The part holds a cleaning robot's wiping beam, lets it rock with the floor, and lets go of it if an end catches.

Datum: the rock pivot's axis, where it leaves the linkage's vertical rear face. Rearward, sideways and height count from there.

- Pivot: two plain bushes, 16 outside, with 26 flanges that leave 8.2 between them, from 3.9 to 12.1 rearward.
- Stop pin: 14 in diameter, 27 above the pivot, reaching 10 rearward. Rock is limited to 3 degrees each way.
- Beam: two flat bosses, 33 below the pivot, 130 to each side and 83.7 rearward. On each stands a 12 sleeve, 10 high, under a hand knob; springs in the top 2 mm press the part down.
- The beam must leave rearward when 120 to 180 N pulls at 372 from its middle.
- A hose cuff, 48 in diameter, stands in the middle, 94 rearward.
- Wet floors; 300 a year.

The bushes leave 8.2 and the springs need 2 of the sleeve's 10, so both places ask for 8 mm plate. One piece of S235 does it: laser-cut, edges brushed, bent once with a 12 inside radius, and powder coated.

The flat part is a bar 310 wide and 36 deep with two 50 wide arms. The bar ends 10 ahead of the hose cuff, and the arms pass it on either side. Each arm has a 13 slot for the 12 sleeve, open to the rear, so a caught beam slides out against spring friction alone.

The upright is 64 wide. A pull of 180 N at 372 twists it with 67 N m, or about 53 MPa shear below the pivot hole.

Its 16.8 stop hole leaves 1.4 round the pin; at 27 above the pivot that is 3°. The pivot hole begins only 5 above the bend, which would pull it out of round, so both holes are drilled after bending.

The pivot is finished after coating. Powder lays 0.06 to 0.1 on each face, which would take 0.12 to 0.2 of the 0.2 play between the flanges and close the hole on its bushes, and 8 mm plate itself strays by up to 0.3. So the pivot hole is reamed clear to 16, and both faces round it are spot-faced, 28 across, until no more than 8.1 is left between them. The bare steel is greased against the wet.

The part in CadQuery (millimetres):

```python
"""Carrier. Two forks take the beam's knobs; the upright rocks on the linkage between the walls of its stop hole.

x points right, y ahead and z up from the plate's underside; the brief's datum lies at x = 0, y = -145.6, z = 33.
BOSS_TOP, UPRIGHT_TOP, ROCK_Z and ROCK_STOP_Z are heights above the floor."""

import math
import cadquery as cq

SIDES = (-1, 1)
EDGE_BREAK = 0.3  # on cut edges that a hand meets


def cos(a):
    return math.cos(math.radians(a))


CHANNEL_PIN = 23
BEAM_CENTRE_Y = 555
BEAM_R = 815
BEAM_W = 40
BEAM_MID = BEAM_R - BEAM_W / 2
BOSS_TOP = 66
KNOB_X = 130
KNOB_SLEEVE_D = 12
CARRIER_T = 8
CARRIER_BEND = 12
CARRIER_BAR = 36
CARRIER_ARM = 50
UPRIGHT_W = 64
UPRIGHT_TOP = 141
KINGPIN_Y = 90
SWIVEL_D = 30
ARM_L = 175
ARM_DROOP = 4
ARM_Y = KINGPIN_Y - SWIVEL_D / 2 - CHANNEL_PIN
KNUCKLE_Y = ARM_Y - ARM_L * cos(ARM_DROOP)
KNUCKLE_BACK = KNUCKLE_Y - CHANNEL_PIN
ROCK_Z = 99
ROCK_STOP_Z = 126
ROCK_STOP_HOLE = 16.8
ROCK_L = 16
ROCK_BUSH_D = 16
UPRIGHT_Y = KNUCKLE_BACK - (ROCK_L - CARRIER_T) / 2


def beam_y(x):
    return BEAM_CENTRE_Y - math.sqrt(BEAM_MID ** 2 - x ** 2)


CARRIER_ROOT = UPRIGHT_Y - CARRIER_T - CARRIER_BEND


def carrier_forks():
    half, tip = KNOB_X + CARRIER_ARM / 2, beam_y(KNOB_X) - 20
    side = [(half, CARRIER_ROOT), (half, tip), (half - CARRIER_ARM, tip), (half - CARRIER_ARM, CARRIER_ROOT - CARRIER_BAR)]
    slot_w = KNOB_SLEEVE_D + 1
    slots = (
        cq.Workplane("XY")
        .pushPoints([(s * KNOB_X, tip) for s in SIDES])
        .slot2D(2 * (beam_y(KNOB_X) - tip) + slot_w, slot_w, 90)
        .extrude(CARRIER_T)
    )
    return (
        cq.Workplane("XY")
        .polyline(side + [(-x, y) for x, y in side[::-1]])
        .close()
        .extrude(CARRIER_T)
        .edges("|Z and (not >Y)")
        .fillet(14)
        .edges("|Z and >Y")
        .fillet(20)
        .cut(slots)
        .faces("|Z")
        .edges()
        .chamfer(EDGE_BREAK)
    )


def carrier_upright():
    top, bend_top = UPRIGHT_TOP - BOSS_TOP, CARRIER_T + CARRIER_BEND
    holes = (
        cq.Workplane("XZ", origin=(0, UPRIGHT_Y, 0))
        .moveTo(0, ROCK_Z - BOSS_TOP)
        .circle(ROCK_BUSH_D / 2)
        .moveTo(0, ROCK_STOP_Z - BOSS_TOP)
        .circle(ROCK_STOP_HOLE / 2)
        .extrude(CARRIER_T)
    )
    return (
        cq.Workplane("YZ")
        .moveTo(CARRIER_ROOT - 1, 0)
        .lineTo(CARRIER_ROOT, 0)
        .tangentArcPoint((UPRIGHT_Y, bend_top), relative=False)
        .lineTo(UPRIGHT_Y, top)
        .lineTo(UPRIGHT_Y - CARRIER_T, top)
        .lineTo(UPRIGHT_Y - CARRIER_T, bend_top)
        .tangentArcPoint((CARRIER_ROOT, CARRIER_T), relative=False)
        .lineTo(CARRIER_ROOT - 1, CARRIER_T)
        .close()
        .extrude(UPRIGHT_W / 2, both=True)
        .edges("|Y and >Z")
        .fillet(16)
        # the outline on both faces, without the bend lines and the edges across the thickness
        .edges("(not |X) or >Z")
        .filter(lambda edge: abs(edge.Length() - CARRIER_T) > 1e-3)
        .chamfer(EDGE_BREAK)
        .cut(holes)
    )


result = carrier_forks().union(carrier_upright())
```
